We need the fixed half of a tilt readout for a hand-operated rotary table. The operator must read 5 minutes or better by eye, under workshop lamps and with coolant about.

The moving half is a 208 mm disc on the head's trunnion, with lines 1° apart round its rim. At level its zero is at the top. Its three M8 screws, in 9 mm holes on a 40 mm radius, can be reached from outside. Its inner face runs 12.3 mm from the outer face of the fixed cheek, and your part goes in that space.

From the tilt axis: the 100 mm trunnion passes through the middle. The cheek has three M6 holes, 9 mm deep, evenly spaced on an 80 mm radius, one of them 10° below horizontal at the rear. A stop pin with a 24 mm nut and a 30 mm washer stands 11.5 mm out of the cheek, 73 mm ahead and 29 mm up. It must be reachable once the disc is off.

Quantity is 40 a year. There is no load beyond handling.

Lines 1° apart cannot show 5 minutes directly, so this ring carries a vernier. It has 31 lines, 58 minutes apart, starting at the top. Each falls 2 minutes short of the disc's degree, so the matching pair gives the reading. At 104 mm radius 2 minutes is only 0.06 mm, against lines 0.5 mm wide, so legibility has to be tested. An operator who miscounts bare long lines is 10 minutes out, so the seven are numbered 0 to 60 in tens. The figures are 3 mm high, in the 7 mm of rim between the lines and the cheek, and stand upright to an operator who looks down from outside.

The ring matches the disc's 208 mm diameter. At 12 mm thick it leaves a 0.3 mm gap to the disc and still covers the stop pin.

A 36 mm notch, open to the 140 mm bore, clears the pin's washer by 3 mm all round. It leaves 7.5 mm of rim, so the ring stays closed.

The M6 heads sit 1 mm below the face, clear of the moving disc. Their 6.6 mm holes let the ring turn about 13 minutes either way, but the disc hides them. Zeroing is therefore done on the disc, which its own screws let turn 43 minutes either way.

Nothing on the ring centres it. If it sits 0.3 mm high or low, its last line is 4.8 minutes out, which with the 2-minute step misses the 5 minutes asked for. So before the M6 screws are tightened, the fitter makes opposite gaps between bore and trunnion, 20 mm each, equal within 0.1 mm by caliper. Rim and bore are turned in one setting, so that leaves about 1 minute, or 3 with the step.

It is turned from C45 tube, engraved, and satin-chromed against rust and glare.

CAD program (FreeCAD, mm):

```python
"""Tilt vernier. Thirty divisions over 29 degrees read two minutes.

The origin is on the tilt axis, at the cheek's outer face; x points to the rear, y up and z out to the disc.
"""

import math
import FreeCAD as App
import Part
from FreeCAD import Vector

TILT_RANGE = 90
CLEAR = {5: 5.5, 6: 6.6, 8: 9, 10: 11, 12: 13.5}
COUNTERBORE = {5: 9.5, 6: 11, 8: 14, 10: 18, 12: 20}
TICK_DEPTH, TICK_R = 0.12, 0.35  # engraved lines, shallow enough to leave blunt edges
READING_EDGE = 0.3
RIGHT_CHEEK_T = 50
SCALE_R = 104
VERNIER_RING_T = 12
VERNIER_SCREW_R = 80
VERNIER_BORE = 140  # turned in one setting with the rim, and set central to the trunnion at assembly
VERNIER_GRIP = 5
VERNIER_LINES = (-3, -5, -5)
SCALE_INDEX = 90
VERNIER_DIVISIONS = 30
FIGURE_W, FIGURE_H, FIGURE_PITCH, FIGURE_STROKE = 1.8, 3, 2.6, 0.4
STROKES = {"a": (-1, 1, 1, 1), "b": (1, 0, 1, 1), "c": (1, -1, 1, 0), "d": (-1, -1, 1, -1),
           "e": (-1, -1, -1, 0), "f": (-1, 0, -1, 1), "g": (-1, 0, 1, 0)}  # left, low, right and high, from a figure's middle
FIGURES = {"0": "abcdef", "1": "bc", "2": "abdeg", "3": "abcdg", "4": "bcfg", "5": "acdfg", "6": "acdefg"}
SECTOR_SPAN = (257.5, 367.5)
STOP_R = 78
STOP_HEAD_D = 28
STOP_THROW = 0.5
STOP_NUT_ROOM = 36
STOP_HOLLOW_DEPTH = 1.5
Z = Vector(0, 0, 1)


def polar(r, angle):
    return r * math.cos(math.radians(angle)), r * math.sin(math.radians(angle))


def circle_of(r, count, z=0, start=0):
    return [Vector(*polar(r, start + 360 * k / count), z) for k in range(count)]


VERNIER_SCREWS = circle_of(VERNIER_SCREW_R, 3, start=-10)
STOP_PIN = App.Rotation(Z, SECTOR_SPAN[0] - TILT_RANGE).multVec(
    Vector(STOP_R - STOP_THROW, STOP_HOLLOW_DEPTH - STOP_HEAD_D / 2, RIGHT_CHEEK_T))


def ring(outer, inner, z0, z1, edge=0.5):
    """A turned ring; its outer edges are broken."""
    rod = Part.makeCylinder(outer / 2, z1 - z0, Vector(0, 0, z0))
    rims = [e for e in rod.Edges if isinstance(e.Curve, Part.Circle)]
    bore = Part.makeCylinder(inner / 2, z1 - z0, Vector(0, 0, z0))
    return rod.makeChamfer(edge, rims).cut(bore)


def drill(places, d, depth, above=0):
    """Holes that run down from each place, from above over it."""
    return [Part.makeCylinder(d / 2, depth + above, place - Vector(0, 0, depth)) for place in places]


def counterbore(places, d, grip, head_room):
    """Holes for cap screws through a piece whose joint face is at each place."""
    shanks = drill(places, CLEAR[d], 0, grip)
    heads = drill([place + Vector(0, 0, grip) for place in places], COUNTERBORE[d], 0, head_room)
    return shanks + heads


def engrave(r, z, ticks):
    """Round-bottomed lines along a rim of radius r, down from its edge at z: (angle, length) each."""
    lines = []
    for angle, length in ticks:
        line = Part.makeCylinder(TICK_R, -length, Vector(r + TICK_R - TICK_DEPTH, 0, z + length))
        lines.append(line.rotated(Vector(0, 0, 0), Z, angle))
    return lines


def graduation(count, step, start, lengths):
    """Ticks with each fifth and tenth longer."""
    return [(start + k * step, lengths[(k % 5 == 0) + (k % 10 == 0)]) for k in range(count)]


def number(text, r, z, angle):
    """Engraved figures on a rim of radius r, upright to a reader who looks down from the disc's side."""
    across, up = (FIGURE_W - FIGURE_STROKE) / 2, (FIGURE_H - FIGURE_STROKE) / 2
    strokes = []
    for k, figure in enumerate(text):
        middle = (k - (len(text) - 1) / 2) * FIGURE_PITCH
        for left, low, right, high in [STROKES[name] for name in FIGURES[figure]]:
            corner = Vector(r - TICK_DEPTH, -middle - right * across - FIGURE_STROKE / 2, z - high * up - FIGURE_STROKE / 2)
            strokes.append(Part.makeBox(1, (right - left) * across + FIGURE_STROKE, (high - low) * up + FIGURE_STROKE, corner))
    return strokes[0].fuse(strokes[1:]).rotated(Vector(0, 0, 0), Z, angle)


vernier = ring(2 * SCALE_R, VERNIER_BORE, 0, VERNIER_RING_T, READING_EDGE)
vernier = vernier.cut(counterbore(VERNIER_SCREWS, 6, VERNIER_GRIP, VERNIER_RING_T))
vernier = vernier.cut(drill([STOP_PIN], STOP_NUT_ROOM, RIGHT_CHEEK_T))
vernier = vernier.cut(engrave(SCALE_R, VERNIER_RING_T, graduation(VERNIER_DIVISIONS + 1, 1 - 1 / VERNIER_DIVISIONS, SCALE_INDEX, VERNIER_LINES)))
figure_z = (VERNIER_RING_T + min(VERNIER_LINES)) / 2  # midway between the long lines and the cheek
vernier = vernier.cut([number(str(k * 60 // VERNIER_DIVISIONS), SCALE_R, figure_z, SCALE_INDEX + k * (1 - 1 / VERNIER_DIVISIONS))
                       for k in range(0, VERNIER_DIVISIONS + 1, 5)])  # minutes, at each long line

result = vernier.removeSplitter()
Part.show(result)
```
